In a small greased gearbox this pinion carries a pressed-on brass wheel and drives the next gear, turning at 214 rpm on a fixed 3 mm hardened pin. From its lower face, the brass wheel (5.5 mm bore, 10.2 mm at its tooth roots) occupies 0 to 2.4 mm and needs a stop above it; the driven gear has 23 teeth, module 0.5, 20°, shifted −0.3, and lies at 8.75 mm centres from 2.65 to 4.85 mm. A sleeve supports the pinion at 0 and a fixed face limits it at 5 mm. The worst torque is 0.25 N·m, and the yearly need is 100,000.

The centres leave 3 mm of pitch radius: 12 teeth of module 0.5. So few teeth would be undercut at 20°, and a shift of +0.3 just prevents it. At 0.25 N·m they carry 83 N, or 475 × √(83 / (2.2 × 6) × 1.52), about 1,470 MPa on the flanks, so the steel is case-hardened.

The teeth run the whole length, but over the lowest 2.4 mm they are cut down from 7.3 to 5.53 mm. These low splines grip the brass wheel, and the full teeth above them form its stop. They also leave the wheel 2.4 mm of brass under its teeth.

Metal injection moulding forms both diameters together. Bore and spline crests are then ground in one holding, so the wheel runs true to the pin. The bore is 3.05 mm, which leaves 1 mm of wall at the tooth roots. At 4.85 mm long, the pinion has 0.15 mm of end play.

CAD program (build123d, mm):

```python
"""Pinion A. Its teeth run on, cut down to low splines, through the worm wheel."""

import math
from typing import NamedTuple
from build123d import *

class Gear(NamedTuple):
    module: float
    teeth: int
    shift: float = 0
    helix: float = 0

    @property
    def pitch_r(self):
        return self.module * self.teeth / 2 / math.cos(math.radians(self.helix))

    @property
    def tip_r(self):
        return self.pitch_r + self.module * (1 + self.shift)

    @property
    def root_r(self):
        return self.tip_r - 2.25 * self.module


pressure_angle, backlash, tooth_chamfer = 20, 0.03, 0.15  # backlash of each gear
pinions = {"A": Gear(0.5, 12, 0.3), "B": Gear(0.5, 12, 0.3), "C": Gear(0.6, 14, 0.3)}
drives_next = {"A": "B", "B": "C", "C": "output"}
face = {"A": 2.4, "B": 2.2, "C": 2.4, "output": 3}
wheel_gap = 0.25
pinion_length = {n: face[n] + wheel_gap + face[after] for n, after in drives_next.items()}
wheel_bore = {"A": 5.5, "output": 8.5}  # B and C are one piece with their pinions
press_grip = 0.03
gear_play = 0.05  # on the pins; pressing the worm wheel on takes under 0.01 of it
pin_d = 3


def polar(r, degrees):
    return r * math.cos(math.radians(degrees)), r * math.sin(math.radians(degrees))


def half_section(points):
    """A turned outline of (radius, z) points, to revolve about z."""
    with BuildSketch(Plane.XZ) as section:
        with BuildLine():
            Polyline(*points, close=True)
        make_face()
    return section.sketch


def tooth_gaps(gear):
    """The involute gaps of a gear, the first on +x."""
    alpha = math.radians(pressure_angle)
    base_r = gear.pitch_r * math.cos(alpha)
    width = gear.module * (math.pi / 2 - 2 * gear.shift * math.tan(alpha)) + backlash

    def half_angle(r):
        roll = math.acos(min(base_r / r, 1))
        return math.degrees(width / 2 / gear.pitch_r + math.tan(roll) - roll - math.tan(alpha) + alpha)

    low, high = gear.root_r + 0.25 * gear.module, gear.tip_r + 0.1 * gear.module
    radii = [low + (high - low) * k / 6 for k in range(7)]
    with BuildSketch() as gap:
        with BuildLine():
            left = Spline(*[polar(r, half_angle(r)) for r in radii])
            right = Spline(*[polar(r, -half_angle(r)) for r in radii])
            ThreePointArc(left @ 0, (gear.root_r, 0), right @ 0)
            ThreePointArc(left @ 1, (high, 0), right @ 1)
        make_face()
    with BuildSketch() as gaps:
        with PolarLocations(0, gear.teeth):
            add(gap.sketch)
    return gaps.sketch


def bored(bore, length, mouth):
    """The inside of a gear's half section, from its top down to z = 0."""
    return [(bore / 2 + mouth, length), (bore / 2, length - mouth), (bore / 2, mouth), (bore / 2 + mouth, 0)]


def chamfered_tip(r, z, way=1):
    """The outer corner of a gear's half section at its upper end (1) or its lower end (-1)."""
    return [(r, z - way * tooth_chamfer), (r - tooth_chamfer, z)][::way]


stock = 0

tip, spline, length = pinions["A"].tip_r, (wheel_bore["A"] + press_grip) / 2 + stock, pinion_length["A"]
outside = [*chamfered_tip(spline, 0, -1), (spline, face["A"]), (tip, face["A"]), *chamfered_tip(tip, length)]
with BuildPart() as pinion:
    revolve(half_section(outside + bored(pin_d + gear_play - 2 * stock, length, tooth_chamfer + stock)), Axis.Z)
    extrude(tooth_gaps(pinions["A"]), length, dir=(0, 0, 1), mode=Mode.SUBTRACT)

result = pinion.part
```
